Here is the case for a magnetic tape sensor that rides just above a factory floor, 30 a year. Datum: centre of the case's underside, x forward, y left, z up, in mm.

- Circuit board: 28 × 142 × 1.6, underside at z 6, with screws at (9, −67) and (9, 40). It goes in from below.
- A flat lid, 2 thick, closes the underside.
- An M12 socket on the board comes up at (3, −34). A 12 mm rubber plug closes a service opening at (3, −57).
- Three 3 mm light pipes: x −4, 2 and 8, y 66.
- A bracket with a flat front at x −17.5 carries the case. It has pilot holes for 2.9 tapping screws at y ±21, z 26.

The case must not disturb the field. Dust and knocks from shoes are likely.

The case must be non-magnetic and has openings on three sides, so it is sintered in PA12. It is 35 × 165 mm and 20 mm high with its lid.

The cavity, open below, is 31 × 144 mm: 1.5 mm beside the board and 1 mm at each end. Walls are 2 mm and the roof 3 mm. Two bosses hang from the roof to the board's top face at z 7.6, so the board is screwed up against them from below. Solid ends, over 10 mm thick, take the lid's screws at y ±76, outside the cavity.

The rear wall continues upward as a lip, 5 mm thick and up to z 32. Its 3.4 mm holes at y ±21 meet the bracket, and the screws stay outside the cavity. Two more holes at y ±72 allow a wider mounting.

The light pipes are glued into 3.1 mm holes, which seals them.

The lid lies flat on the 2 mm walls, and its two screws are 152 mm apart, so dust would creep into a dry joint between them. A 1 mm bead of silicone therefore goes round the cavity's mouth, inside the lid's screws, just before the lid is screwed on, and fills the gap wherever the lid bows. It is of the neutral-cure kind, which doesn't corrode the board. Whoever opens the case scrapes the bead off and lays a new one.

CAD program (build123d, mm):

```python
"""Sensor housing."""

from build123d import *

CLEAR = {3: 3.4, 4: 4.5, 5: 5.5, 6: 6.6, 8: 9}
TAPPING_PILOT = 2.3
BOARD_T = 1.6
LIGHT_PIPE_D = 3
FOOT_EAR_Y = 21
SENSOR, SENSOR_Z, SENSOR_LIP, SENSOR_WALL, SENSOR_ROOF, SENSOR_LID_T = (35, 165, 20), 18, (5, 32), 2, 3, 2
SENSOR_SCREW_Z, SOCKET_XY, PORT_XY, SENSOR_LAMPS = 26, (3, -34), (3, -57), [(6 * k - 4, 66) for k in range(3)]
LIP_HOLE_Y = 72  # the holes for a wide mounting, which stay free here
SENSOR_BOARD_Z = 6
SENSOR_BOSSES = [(9, -67), (9, 40)]
LID_SCREW_Y = 76
UP = (Align.CENTER, Align.CENTER, Align.MIN)


def rods(points, d, low, high):
    """Upright round bars: holes where they are subtracted, bosses where they are added."""
    with BuildPart() as bars:
        with Locations(*[(x, y, low) for x, y in points]):
            Cylinder(d / 2, high - low, align=UP)
    return bars.part


def slab(length, width, radius, low, high, at=((0, 0),)):
    """Blocks with rounded upright corners."""
    with BuildPart() as blocks:
        with BuildSketch(Plane.XY.offset(low)):
            with Locations(*at):
                RectangleRounded(length, width, radius) if radius else Rectangle(length, width)
        extrude(amount=high - low)
    return blocks.part


SENSOR_SCREWS = [(s * FOOT_EAR_Y, SENSOR_Z + SENSOR_SCREW_Z) for s in (-1, 1)]
LID_SCREWS = [(0, -LID_SCREW_Y), (0, LID_SCREW_Y)]

length, width, height = SENSOR
roof, lip_x = height - SENSOR_ROOF, (SENSOR_LIP[0] - length) / 2
with BuildPart() as housing:
    add(slab(length, width, 2, SENSOR_LID_T, height))
    add(slab(SENSOR_LIP[0], width, 2, height - 2, SENSOR_LIP[1], [(lip_x, 0)]))
    add(slab(length - 2 * SENSOR_WALL, 2 * LID_SCREW_Y - 8, 1, 0, roof), mode=Mode.SUBTRACT)  # a bead of silicone round its mouth seals the lid
    add(rods(SENSOR_BOSSES, 7, SENSOR_BOARD_Z + BOARD_T, roof))
    add(rods(SENSOR_BOSSES + LID_SCREWS, TAPPING_PILOT, 0, roof - 1), mode=Mode.SUBTRACT)
    add(rods([SOCKET_XY], 12.4, roof, height), mode=Mode.SUBTRACT)
    add(rods([PORT_XY], 12, roof, height), mode=Mode.SUBTRACT)
    add(rods(SENSOR_LAMPS, LIGHT_PIPE_D + 0.1, roof, height), mode=Mode.SUBTRACT)  # sealed by the light pipes and their glue
    with Locations(*[(lip_x, y, z - SENSOR_Z) for y, z in SENSOR_SCREWS]):
        Cylinder(CLEAR[3] / 2, 2 * SENSOR_LIP[0], rotation=(0, 90, 0), mode=Mode.SUBTRACT)
    with Locations(*[(lip_x, s * LIP_HOLE_Y, SENSOR_SCREW_Z) for s in (-1, 1)]):
        Cylinder(CLEAR[4] / 2, 2 * SENSOR_LIP[0], rotation=(0, 90, 0), mode=Mode.SUBTRACT)

result = housing.part
```
